Design the moving clamp of a mains meter's screw terminal, which presses a copper wire of 0.2 to 2.5 mm² up against a fixed brass tongue; 400,000 are needed a year, for dry indoor use at −20 to +70 °C. Measured from the circuit board along the screw's axis, the 3.8 mm wide tongue, which comes in from the rear, lies from 13.15 to 14.15 mm, an M3 × 12 screw stands on it with the underside of its head at 26.15 mm, and the wire enters from the front through a mouth 3.9 mm wide and 3.1 mm high, centred at 11.4 mm. The clamp rides in a plastic cell, 7.1 mm wide and 6.3 mm front to back at the board and narrowing by 0.5° a side, whose walls must stop it turning when the screw is tightened to 0.5 N m.

The screw stands on the tongue and cannot advance, so the clamp must climb it: a closed cage round tongue and wire, threaded above the tongue.

It is blanked from 1 mm DC01 steel strip, folded, then tapped M3 through both overlapping ends. Two laps give 2 mm of thread, or 4 turns; one would give 2. The screw also ties the ends together, so the fold cannot open.

The wire's opening is 4.6 × 3.5 mm. It is 0.35 mm wider each side than the mouth and its floor 0.2 mm lower, so wires do not catch. The floor rises 3.5 mm to the tongue, which grips thin wire too.

Outside, 6.6 × 5.8 mm leaves about 0.08 mm a side at full lift.

The screw pulls with 0.5 / (0.2 × 0.003) = 830 N. The sides are as thin as the floor and about as long, so its ends turn, and one central wire bends it to about 830 × 5.6 × 3 / 16 / (5.8 × 1² / 6) = 900 MPa, highest at the surface, hence case-hardening; to be tested. Zinc plating limits rust.

The model, in CadQuery:

```python
"""Terminal cage. A strip folded round the wire's room; the thread runs through both of its lapped ends."""

import cadquery as cq

SEAM = 19.3
PLAY = 0.1
ENTRY_H = 4.2
POWER_T = 1.6
POWER_Z = 8.4
POWER_TOP = POWER_Z + POWER_T
WIRE_Z = SEAM + ENTRY_H / 2
WIRE_W = 4.6
WIRE_H = 3.5
THREAD = 3
CLAMP_L = 12
BAR_T = 1
CAGE_L, CAGE_T, CAGE_R, CAGE_LAPS = 5.8, 1, 0.5, (2, 3)
MOUTH_Z = WIRE_Z - POWER_TOP
BAR_Z = MOUTH_Z + WIRE_H / 2

side, floor, lap = (WIRE_W + CAGE_T) / 2, BAR_Z - WIRE_H - CAGE_T / 2, BAR_Z + BAR_T + CAGE_T / 2
top, (inner, outer) = lap + CAGE_T + PLAY, CAGE_LAPS
bend = CAGE_R + CAGE_T / 2

path = (
    cq.Workplane("XZ")
    .moveTo(inner, lap)
    .lineTo(-side + bend, lap)
    .tangentArcPoint((-bend, -bend))
    .lineTo(-side, floor + bend)
    .tangentArcPoint((bend, -bend))
    .lineTo(side - bend, floor)
    .tangentArcPoint((bend, bend))
    .lineTo(side, top - bend)
    .tangentArcPoint((-bend, bend))
    .lineTo(-outer, top)
)
thread = cq.Workplane("XY", origin=(0, 0, BAR_Z)).circle(THREAD / 2).extrude(CLAMP_L)
cage = (
    cq.Workplane("YZ", origin=(inner, 0, lap))
    .rect(CAGE_L, CAGE_T)
    .sweep(path)
    .cut(thread)
)

result = cage
```
